Inside an actuator's gear case, loose leads lie beside running gears. This part must keep them apart and take any pull on them. Datum: motor axis, at the ends of two posts; x toward the gears, z rearward.

- Posts: 6 mm wide at (0, ±18.5), tapped M3 x 9.
- Motor pinion: 12 mm diameter, rear face at z -2.
- Wheel: 57.3 mm diameter about x 33, rear face at z -3.5. Behind it, teeth of 7.3 mm radius on the same axis.
- Leads, two of 3 mm and one of 2.5, rise through a window in the wall at z -19, 10 mm wide about x -25.3, y ±18. They are tied down with 2.5 mm cable ties near (-27, ±15).
- Their loop lets the rear cover draw out 50 mm. The socket is at (-15, 0), the cover's roof at z 32.8.
- An 18 mm wide boss at (10, -12) hangs down to z 29.8.
- Room: 63.7 mm square at z 0, with screw bosses in the two corners away from the gears, and 8.5 mm bosses on its side walls at (10, ±29.5) and (-6, ±31).
- Warm, greasy air. 4,000 a year.

The shape is a set of thin walls round obstacles, with little load, so I mould it in PA6-GF30, which stands the grease and warmth. Walls are 2 mm at the floor; draft thins the skirt to 1.6 mm and the fence to 1.4 mm at their ends.

- **Floor**, z 0 to 2: it lies behind pinion and wheel, 2 and 3.5 mm clear of them. Its edge ends 4.7 mm short of the idler's teeth.
- **Skirt**: it reaches 18.6 mm forward, 0.4 mm short of the wall, between window and pinion. It bulges round the pinion at an inner radius of 8.5 mm.
- **Fence**: it rises to 1 mm under the cover's roof, so the loop lies in a closed room. A notch clears the hanging boss.
- **Legs**: two 4 mm pins beside the leads take the cable ties. Pulled rearward, a tie bears on the floor. Pulled forward, only its grip would hold it: the legs end over the window, not over the wall, so it could slip off. Each bundle therefore has a second 2.5 mm tie, drawn tight round the leads alone just behind the floor, with its head resting on the floor at the leg. Pulled forward, that tie bears on the floor. It goes on from the rear once the part is screwed down, and makes four ties in each actuator.

The outline follows the room and its bosses with 0.4 mm of play. Two 3.4 mm holes take the M3 screws with 0.2 mm of play all round, which is less, so the screws locate the part. Skirt and legs point one way and the fence the other, so the mould parts at the floor and needs no slides.

The part in CadQuery (millimetres):

```python
"""Cable guard. Walls the harness off from the gears: a skirt beside the pinion, a floor behind pinion and wheel, and a fence up to the cover's roof.

Its two screws locate it. z = 0 lies on the two posts, and the motor's axis, the brief's datum, is at x = -72 here. The leads come up through its bay and are tied to its legs; a second tie round each bundle bears on the floor's rear face."""

from math import copysign, radians, tan
import cadquery as cq

DRAFT_OUT = 1.2
DRAFT_BOSS = 3
GASKET_GAP = 0.8
CLEAR = {3: 3.4, 4: 4.5, 5: 5.5, 6: 6.6}
MOTOR_X = -72
CAN_PORT = 26
CAN_PORTS = [(x, y) for x in (-CAN_PORT, CAN_PORT) for y in (-CAN_PORT, CAN_PORT)]
RIM_Z, RIM_W, ROOM_DRAFT = 265, 3.2, 1.9
BOX_W = 71
BOX_R = 8
MOTOR_ROOM_DEPTH = 32
COVER_TAPS = [(-62, -29.5), (-62, 29.5)]
LONG_SCREWS = [(MOTOR_X + x, y) for x, y in CAN_PORTS if x < 0]
DOWELS = [(-78, -31), (-78, 31)]
COVER_Z = RIM_Z + GASKET_GAP
COVER_BOX_H = 22
COVER_WALL = 3
VENT_AT = (-62, -12)
PORT_T = 6
PINION_Z = 239.5
PINION_L = 10.5
GUARD_Z, GUARD_WALL, GUARD_DRAFT, GUARD_R, GUARD_EDGE, GUARD_PLAY = PINION_Z + PINION_L + 2, 2, 0.6, 0.8, 0.6, 0.4
GUARD_SCREWS = [(MOTOR_X, y) for y in (-18.5, 18.5)]
GUARD_X, BAY_W, HOOD_R, SKIRT_X, SKIRT_W = -96, 26, 10.5, DOWELS[0][0], 50.5
FENCE_X, FENCE_W, FENCE_GAP, FENCE_NOTCH = -53, 61, 1, 13
TIE_LEGS, TIE_LEG_D = [(-25.1, 12.9), (-25.3, -13.3)], 4  # from the motor's axis, against the supply leads and the host lead


def drafted(outline, z0, z1, draft):
    """A prism on outline from z0 to z1 that narrows by draft."""
    face = outline.moved(cq.Location((0, 0, z0)))
    return cq.Workplane(obj=cq.Solid.extrudeLinear(face, cq.Vector(0, 0, z1 - z0), draft))


def sharp_corners(face):
    """The vertices at which an outline kinks."""
    edges = face.Edges()
    corners = []
    for v in face.Vertices():
        ways = [e.tangentAt(k) for e in edges for k in (0, 1) if (e.positionAt(k) - v.Center()).Length < 1e-4]
        if ways[0].cross(ways[1]).Length > 0.01:
            corners.append(v)
    return corners


def rounded(sketch, r):
    """The sketch's face with its sharp corners rounded."""
    face = sketch.reset().clean().faces().val()
    return face.fillet2D(r, sharp_corners(face))


def housing_room(inset):
    """The motor's part of the gear room, less the bosses of the cover's screws and dowels, drawn in by inset."""
    box_w = BOX_W - 2 * (RIM_W + inset)
    box = rounded(cq.Sketch().rect(box_w, box_w), BOX_R - RIM_W - inset)
    pad_w = 20.6 + 2 * inset
    pad = rounded(cq.Sketch().rect(pad_w, pad_w), 5.3 + inset)
    bosses = [cq.Location((x, y, 0), (0, 0, 1), copysign(90, y)) for x, y in COVER_TAPS + DOWELS]
    room = (
        cq.Sketch()
        .push([(MOTOR_X, 0)])
        .each(lambda loc: box.moved(loc))
        .push(bosses)
        .circle(3.8 + inset, mode="s")
        .push([(x - 5, y * (1 + 5 / CAN_PORT)) for x, y in LONG_SCREWS])
        .each(lambda loc: pad.moved(loc), mode="s")
    )
    return rounded(room, 1.8 - inset)


def fillet_foot(body, r):
    """Fillets the foot of the wall that stands on the second lowest level face."""
    level = sorted(body.faces("|Z").vals(), key=lambda f: f.Center().z)[1]
    return body.newObject(level.innerWires()[0].Edges()).fillet(r)


foot, top = RIM_Z - MOTOR_ROOM_DEPTH + GUARD_PLAY - GUARD_Z, COVER_Z + COVER_BOX_H - COVER_WALL - FENCE_GAP - GUARD_Z
legs = [(MOTOR_X + x, y) for x, y in TIE_LEGS]

room = housing_room((RIM_Z - GUARD_Z) * tan(radians(ROOM_DRAFT)) + GUARD_PLAY)

floor_w = FENCE_X + GUARD_WALL - GUARD_X
leg_l = SKIRT_X - GUARD_X
floor = rounded(
    cq.Sketch()
    .push([(GUARD_X + floor_w / 2, 0)])
    .rect(floor_w, BOX_W)
    .push([(MOTOR_X - HOOD_R - GUARD_WALL / 2 - BOX_W / 2, 0)])
    .rect(BOX_W, BAY_W, mode="s")
    .push(legs)
    .circle(TIE_LEG_D / 2)
    .push([(x + leg_l / 2, y) for x, y in legs])
    .rect(leg_l, TIE_LEG_D),
    GUARD_R,
)

skirt = rounded(
    cq.Sketch()
    .push([(MOTOR_X, 0)])
    .circle(HOOD_R)
    .push([(SKIRT_X + HOOD_R, 0)])
    .rect(2 * HOOD_R, 3 * HOOD_R, mode="s")
    .push([(SKIRT_X, 0)])
    .rect(GUARD_WALL, SKIRT_W)
    .push([(MOTOR_X, 0)])
    .circle(HOOD_R - GUARD_WALL, mode="s"),
    GUARD_R + 0.1,
)

fence = rounded(cq.Sketch().push([(FENCE_X - GUARD_WALL / 2, 0)]).rect(GUARD_WALL, FENCE_W), GUARD_R)

# for the vent's boss
notch = (
    cq.Workplane("XY", origin=(FENCE_X, VENT_AT[1], top))
    .rect(FENCE_NOTCH, FENCE_NOTCH)
    .extrude(COVER_WALL - PORT_T, taper=DRAFT_BOSS)
)

part = drafted(floor, 0, GUARD_WALL, DRAFT_OUT).faces(">Z").edges().fillet(GUARD_EDGE)
part = part.union(drafted(fence, GUARD_WALL, top, GUARD_DRAFT))
part = fillet_foot(part, GUARD_R)
part = part.cut(notch).intersect(drafted(room, 0, top, GUARD_DRAFT), clean=True)
part = part.union(drafted(skirt, 0, foot, GUARD_DRAFT))
part = fillet_foot(part, GUARD_R)
part = part.union(cq.Workplane("XY").pushPoints(legs).circle(TIE_LEG_D / 2).extrude(foot, taper=GUARD_DRAFT))
part = part.cut(cq.Workplane("XY").pushPoints(GUARD_SCREWS).circle(CLEAR[3] / 2).extrude(GUARD_WALL, taper=-GUARD_DRAFT))

result = part
```
